- Holds a small stepper motor and a countershaft that it drives by a round belt.
- Datum: deck top; the face on the belt's side is x = 0, the block lies toward −x; y back from the deck's front edge, z up.
- Motor: NEMA 17, 42.3 square, axis along x at y 156, z 27, mounted on the −x side. Pilot 22, M3 threads 4.5 deep on a 31 square, to take M3 x 10 screws.
- Countershaft: 5 mm, axis at y 88, z 21.5, in two flanged bearings, 11 across and 5 wide, with a 1 mm flange.
- The belt runs 7 mm off the x = 0 face. Two more belts pull the countershaft straight up, 11 and 14 mm off that face. All three are fitted stretched: allow 15 N of pull on the shaft for each.
- Deck: two M4 threads at x −5.5, y 62 and 118, reached only from above.
- 120 a year.

Motor and countershaft sit in one piece, so the belt's centre distance is fixed and its stretch needs no adjusting. Flat 6061 bar, milled in three set-ups, one from each broad face and one from the top, does it.

The block is 11 mm thick. The deck screws pass down through its full height, and their 4.5 mm holes leave 3.25 mm of wall on each side. The same thickness gives both bearings 4 mm of seat, one from each face, with 3 mm between them. The flanges stay outside and set their depth.

It is 49 mm high and ends at y = 177, level with the motor's edges. The deck screws stand either side of the countershaft, clear of the motor.

The motor's screw heads are sunk 4.8 mm. This keeps the belt's side clear and lets a 10 mm screw reach 3.8 mm into the motor's 4.5 mm threads.

The model, in OpenSCAD:

```openscad
// Motor block. Origin: on the deck, in the face on the belt's side, level with the deck's front edge.

$fn = 96;

CLEAR = [[3, 3.4], [4, 4.5], [5, 5.5], [6, 6.6]];  // ISO 273 medium
SINK = [[3, 6.5], [4, 8]];  // counterbores
LEAD_IN = 0.4;  // chamfer at the bearing seats
N7 = 0.015;  // by which a seat is tight on a bearing that nothing else holds
DECK_Z = 157;
SHAFT_Y = [14, 88, 156];
BELT_BEARING = [5, 11, 5];
MOTOR_BLOCK_T = 11;
MOTOR_BLOCK_Y = [53, 177];
MOTOR_BLOCK_H = 49;
MOTOR_BLOCK_SCREW_Y = [62, 118];
BELT_MOTOR_Y = SHAFT_Y[2];
BELT_MOTOR_Z = 184;
BELT_MOTOR_HOLES = 31;
BELT_MOTOR_SCREWS = [
    for (i = [-1, 1], j = [-1, 1])
        [BELT_MOTOR_Y + i * BELT_MOTOR_HOLES / 2, BELT_MOTOR_Z + j * BELT_MOTOR_HOLES / 2]
];
BELT_MOTOR_BORE = 22.1;
BELT_MOTOR_SINK = 4.8;
COUNTER_Z = 178.5;
EPS = 0.01;  // overlap of cutters with the faces that they open

// Puts children at a place whose own z points along x (way = 1) or against it (way = -1).
module aim(x, y, z, way = 1) {
    translate([x, y, z]) rotate([0, way * 90, 0]) children();
}

module plain_hole(d, depth) {
    translate([0, 0, -depth]) cylinder(d = d, h = depth + EPS);
}

module sunk_hole(m, sink, depth) {
    plain_hole(lookup(m, CLEAR), depth);
    plain_hole(lookup(m, SINK), sink);
}

module lead_in(d) {
    translate([0, 0, -LEAD_IN])
        cylinder(r1 = d / 2, r2 = d / 2 + LEAD_IN + EPS, h = LEAD_IN + EPS);
}

module block() {
    difference() {
        translate([-MOTOR_BLOCK_T, MOTOR_BLOCK_Y[0], 0])
            cube([MOTOR_BLOCK_T, MOTOR_BLOCK_Y[1] - MOTOR_BLOCK_Y[0], MOTOR_BLOCK_H]);

        // NEMA 17 pilot
        aim(0, BELT_MOTOR_Y, BELT_MOTOR_Z - DECK_Z)
            plain_hole(BELT_MOTOR_BORE, MOTOR_BLOCK_T + EPS);
        for (p = BELT_MOTOR_SCREWS)
            aim(0, p[0], p[1] - DECK_Z)
                sunk_hole(3, BELT_MOTOR_SINK, MOTOR_BLOCK_T + EPS);

        // seat of two F685
        aim(0, SHAFT_Y[1], COUNTER_Z - DECK_Z) {
            plain_hole(BELT_BEARING[1] - N7, MOTOR_BLOCK_T + EPS);
            lead_in(BELT_BEARING[1]);
        }
        aim(-MOTOR_BLOCK_T, SHAFT_Y[1], COUNTER_Z - DECK_Z, -1)
            lead_in(BELT_BEARING[1]);

        for (y = MOTOR_BLOCK_SCREW_Y)
            translate([-MOTOR_BLOCK_T / 2, y, MOTOR_BLOCK_H])
                plain_hole(lookup(4, CLEAR), MOTOR_BLOCK_H + EPS);
    }
}

block();
```
